The rear half of a robot's head needs a cover; a water tank forms the front half. It is wiped daily and leaned on. 2,000 a year.

x right, y rearward from the robot's centre, z from the floor, in mm.

- It stands on a tray at z 515 and ends below a top frame at z 666. It continues the tank's outline: half width 200.5 below, 204 above, with corners turning about (±86,±86).
- The tank's back runs from y 4.6 below to 6.2 above.
- M4 screws go down at (±191,86) and (±60,191).
- Handle pivots, Ø33, come out at y 136, z 625 and end at x ±202. The handle's Ø40 hubs turn just outside. Steel brackets inside carry the handle's load; their outer faces stand at x ±175, from y 27 rearward.
- On the left, a latch pad 43.6 × 23.6 moves in and out, centred on y 46, z 558, with its rear end round.
- A loudspeaker sits behind the left wall at y 54, z 640.

The shell carries no handle load, so a 3 mm ABS moulding is enough for that, but alone it would be too weak to be leaned on: the upper front corner of each side wall is free at both seams, 80 mm ahead of the nearest screw, and a push of only 50 N would bend it in by nearly 20 mm. So I glue a solid ABS block inside each side wall at y 10 to 32, z 600 to 660, which reaches in to x ±175.5 and so comes to rest on the steel bracket after 0.5 mm. Moulded on, a block this thick would leave a sink mark outside.

The bracket begins 21 mm behind the shell's front edge, so the same push still turns the block about it, with 50 × 21 = 1050 N mm. That bends the wall behind the block, a strip 60 mm high and 104 mm long to the pivot, by 1050 × 104 / (3 × 2200 × 135) = 0.12 rad, or 2.6 mm at the edge. With the gap, the corner gives about 3 mm; the strip bears 12 N/mm², far below the 40 or so at which ABS yields, and springs back.

The shell's walls spread by 3.5 mm over the height, about 1.3°, which matches the tank's outline and doubles as draft. The hollow is open at the top and front.

At the pivots the rounded corner falls away to about x 192. I add a round boss there that comes out to x 202, which gives the handle's hub a flat neighbour. Its hole, 34.4 mm at the mouth and drafted inward, leaves 0.4 to 0.7 mm around the pivot, which keeps the handle's load off the shell.

A flange 3 mm thick runs inward at the foot, with 5.5 mm holes for the M4 screws: generous, because they stand far apart in a moulding that shrinks.

The latch opening is 44 × 24 mm, 0.2 mm clear all round. Two slots of 39 × 2.4 mm let the sound out, and are repeated on the right. The side openings need slides in the mould. Seams are 0.6 mm to the tank and 0.8 mm under the top frame.

The part in build123d (millimetres):

```python
"""Head shell."""

import math
from build123d import *

UP = (0, 0, 1)
RIGHT = (1, 0, 0)
BACK = (0, 1, 0)
SIDES = (-1, 1)
WALL = 3
SEAM = 0.6
LOOSE = 5.5  # for M4 screws that stand far apart in a moulding
CORNER = 86  # the corners turn about (+-CORNER, +-CORNER)
FLANGE_HALF = 184
SCREW_HALF = 191  # the line of the screws round the foot
HEAD_SCREWS = [(s * x, y) for x, y in ((SCREW_HALF, 86), (60, SCREW_HALF)) for s in SIDES]
HEAD_Z0 = 515
HEAD_Z1 = 666
HEAD_HALF0 = 200.5
HEAD_HALF1 = 204
HEAD_GAP = 0.8  # the seam under the top frame
TANK_BACK0, TANK_BACK1 = 4.6, 6.2
VENT_Y, VENT_Z, VENT_H = (33, 72), (644, 652), 2.4
LATCH_Y = (24, 68)
LATCH_Z = 558
LATCH_H = 24
PIVOT_Y = 136
PIVOT_Z = 625
PIVOT_X = 202
BARREL_D = 40
PIVOT_D = 33
BRACKET_X = 175  # outer faces of the steel brackets
PROP_Y, PROP_Z, PROP_GAP = (10, 32), (600, 660), 0.5  # blocks that back the side walls; they end ahead of the sound slots


def rect(u0, u1, v0, v1, r=0):
    return [(u0, v0, r), (u1, v0, r), (u1, v1, r), (u0, v1, r)]


def square(half, r=None):
    """The body's plan: a square whose corners turn about CORNER."""
    return rect(-half, half, -half, half, half - CORNER if r is None else r)


def corners(points):
    """Each corner (u, v, radius) with its radius and the directions that lead into and out of it."""
    spots = [Vector(*p[:2]) for p in points]
    for k, p in enumerate(points):
        yield spots[k], p[2] if len(p) > 2 else 0, (spots[k] - spots[k - 1]).normalized(), (spots[(k + 1) % len(spots)] - spots[k]).normalized()


def shrunk(points, by):
    """The outline moved inward by a distance."""
    hand = math.copysign(1, sum(a[0] * b[1] - a[1] * b[0] for a, b in zip(points, points[1:] + points[:1])))
    moved = [(p + Vector(-a.Y - b.Y, a.X + b.X) * (hand * by / (1 + a.dot(b))), r and r - by * math.copysign(1, hand * a.cross(b).Z)) for p, r, a, b in corners(points)]
    return [(p.X, p.Y, max(r, 0)) for p, r in moved]


def outline(points, w, axis="z"):
    """A closed wire of lines and corner arcs across an axis: (x, y) across z, (y, z) across x, (x, z) across y."""
    lay = lambda p: Vector({"z": (p.X, p.Y, w), "x": (w, p.X, p.Y), "y": (p.X, w, p.Y)}[axis])
    arcs, edges = [], []
    for p, r, a, b in corners(points):
        turn = math.acos(max(-1, min(1, a.dot(b)))) / 2
        arcs.append((p - a * r * math.tan(turn), p + (b - a).normalized() * r * (1 / math.cos(turn) - 1) if r else None, p + b * r * math.tan(turn)))
    for (start, middle, end), following in zip(arcs, arcs[1:] + arcs[:1]):
        if middle is not None:
            edges.append(Edge.make_three_point_arc(lay(start), lay(middle), lay(end)))
        if (following[0] - end).length > 1e-6:
            edges.append(Edge.make_line(lay(end), lay(following[0])))
    return Wire(edges)


def prism(points, w0, w1, axis="z", draft=0):
    """An outline extruded from w0 to w1; with draft it narrows on the way."""
    if draft:
        return Solid.make_loft([outline(points, w0, axis), outline(shrunk(points, abs(w1 - w0) * math.tan(math.radians(draft))), w1, axis)], ruled=True)
    return Solid.extrude(Face(outline(points, w0, axis)), Vector({"x": RIGHT, "y": BACK, "z": UP}[axis]) * (w1 - w0))


def hull(*rows, smooth=False):
    """A loft through plans (height, half width[, corner radius])."""
    return Solid.make_loft([outline(square(*row[1:]), row[0]) for row in rows], ruled=not smooth)


def rod(at, way, d, length, draft=0):
    plane = Plane(at, z_dir=way)
    return Solid.make_cone(d / 2, d / 2 - length * math.tan(math.radians(draft)), length, plane) if draft else Solid.make_cylinder(d / 2, length, plane)


def cut(*solids):
    add(list(solids), mode=Mode.SUBTRACT)


def holes(spots, way, d, depth, draft=0):
    cut(*[rod(at, way, d, depth, draft) for at in spots])


def bosses(spots, way, d, height, draft=1):
    add([rod(at, way, d, height, draft) for at in spots])


def level(spots, z):
    return [(*p, z) for p in spots]


def head_half(z):
    return HEAD_HALF0 + (HEAD_HALF1 - HEAD_HALF0) * (z - HEAD_Z0) / (HEAD_Z1 - HEAD_Z0)


def tank_back(z):
    return TANK_BACK0 + (TANK_BACK1 - TANK_BACK0) * (z - HEAD_Z0) / (HEAD_Z1 - HEAD_Z0)


def head_body(inset, z1=HEAD_Z1):
    return hull(*[(z, head_half(z) - inset) for z in (HEAD_Z0 + inset, z1)])


def ahead_of_head(gap):
    return prism([(-300, 500), (tank_back(500) + gap, 500), (tank_back(700) + gap, 700), (-300, 700)], -300, 300, "x")


def latch_pad(by):
    (y0, y1), z0, z1 = LATCH_Y, LATCH_Z - LATCH_H / 2, LATCH_Z + LATCH_H / 2
    return shrunk([(y0, z0, 4), (y1, z0, LATCH_H / 2), (y1, z1, LATCH_H / 2), (y0, z1, 4)], by)


with BuildPart() as head:
    add(head_body(0, HEAD_Z1 - HEAD_GAP))
    for s in SIDES:
        bosses([(s * 170, PIVOT_Y, PIVOT_Z)], (s, 0, 0), BARREL_D + 1.2, PIVOT_X - 170)
        holes([(s * PIVOT_X, PIVOT_Y, PIVOT_Z)], (-s, 0, 0), PIVOT_D + 1.4, 40, 0.6)
        cut(*[prism(rect(*VENT_Y, z - VENT_H / 2, z + VENT_H / 2, VENT_H / 2), s * 195, s * 210, "x") for z in VENT_Z])
    cut(head_body(WALL, HEAD_Z1 + 1))
    cut(hull((HEAD_Z0, FLANGE_HALF), (HEAD_Z0 + WALL, FLANGE_HALF)))  # leaves the foot flange
    cut(ahead_of_head(SEAM))
    cut(prism(latch_pad(0), -210, -195, "x"))
    add([prism(rect(*PROP_Y, *PROP_Z), s * (BRACKET_X + PROP_GAP), s * (head_half(PROP_Z[0]) - 1), "x") for s in SIDES])  # glued in; they rest on the brackets when the shell is leaned on
    holes(level(HEAD_SCREWS, HEAD_Z0), UP, LOOSE, WALL)

result = head.part
```
